- One-way foot of a crawling robot: slides forward over short carpet, holds when pushed back.
- Datum: the pivot axis above it; distances ahead of that axis, heights from the floor on which the casters roll, mm.
- The gripping point belongs on the axis.
- Mounts flat against a lug with two M2 threads, 5.25 and 11 ahead, at height 6. The lug runs from 3.2 to 13.2 ahead and down to height 3.5.
- A ledge over the lug, at height 9, can take upward thrust.
- About 1 N of weight rests on each foot. Push is 8 N in use, 76 N if the motor ever stalls. The foot turns with its leg, so the push comes up to 60 degrees off straight back.
- Tips wear, and users should be able to make up for it.
- 40 a year.

With only 1 N on it, the foot has to be sharp to get into the pile. A flat blade of 0.5 mm hard 301 strip does that, laser-cut and not tumbled, since tumbling would blunt the point.

The point stands 0.5 mm below the casters, so the weight presses it in. Its underside rises forward at about 13 degrees and rides over the carpet; pushed back, the point digs in. The throat behind it leans forward, so the tip is a wedge of about 35 degrees.

At the throat the blade is 2.8 mm deep. Pushed edge-on, 8 N gives about 32 MPa, bending and direct pressure together; at 60 degrees it bends the blade sideways with some 265 MPa, square across the wedge, which hard strip takes. A full stall at that angle would bend it for good.

A new claw's top edge lies against the ledge, so the screws needn't hold the thrust by friction alone. Upright slots let a worn claw down by 0.6 mm.

CAD program (CadQuery, mm):

```python
"""Claw. The point trails under the pivot: it skates forward on its slope and bites when pushed back. Its top edge lies against the ledge over the lug.

Drawn from the side: the pivot axis is at x = 0, ahead is -x, and y is the height above the floor."""

import cadquery as cq

THICK = 3
M2_CLEAR = 2.2
Z_ARM = 6
Z_BOW = Z_ARM + THICK
LUG_FROM = 3.2
LUG_TO = 13.2
CLAW_T, CLAW_SCREWS, Z_CLAW_SCREW, CLAW_THROAT, CLAW_HEEL = 0.5, (5.25, 11), 6, 3, 2.5  # blade's thickness; screws: ahead of the point; the others: heights
CLAW_BITE = 0.5  # the points stand so far below the caster balls: the weight presses them in, and the casters only keep it from sinking or tipping
CLAW_SET = 0.6  # upright slots under the washers let a worn claw down so far

blade = (
    cq.Workplane("XY")
    .polyline([(0, -CLAW_BITE), (-LUG_FROM, CLAW_THROAT), (-LUG_FROM, Z_BOW), (-LUG_TO, Z_BOW), (-LUG_TO, CLAW_HEEL)])
    .close()
    .extrude(CLAW_T)
    .edges("|Z")
    .edges(cq.selectors.NearestToPointSelector((-LUG_TO, CLAW_HEEL, CLAW_T / 2)))
    .fillet(1.5)
    .edges("|Z")
    .edges(cq.selectors.NearestToPointSelector((-LUG_FROM, CLAW_THROAT, CLAW_T / 2)))
    .fillet(1)
)

slots = (
    cq.Workplane("XY")
    .pushPoints([(-y, Z_CLAW_SCREW + CLAW_SET / 2) for y in CLAW_SCREWS])
    .slot2D(CLAW_SET + M2_CLEAR, M2_CLEAR, 90)
    .extrude(CLAW_T)
)

claw = blade.cut(slots)

result = claw
```
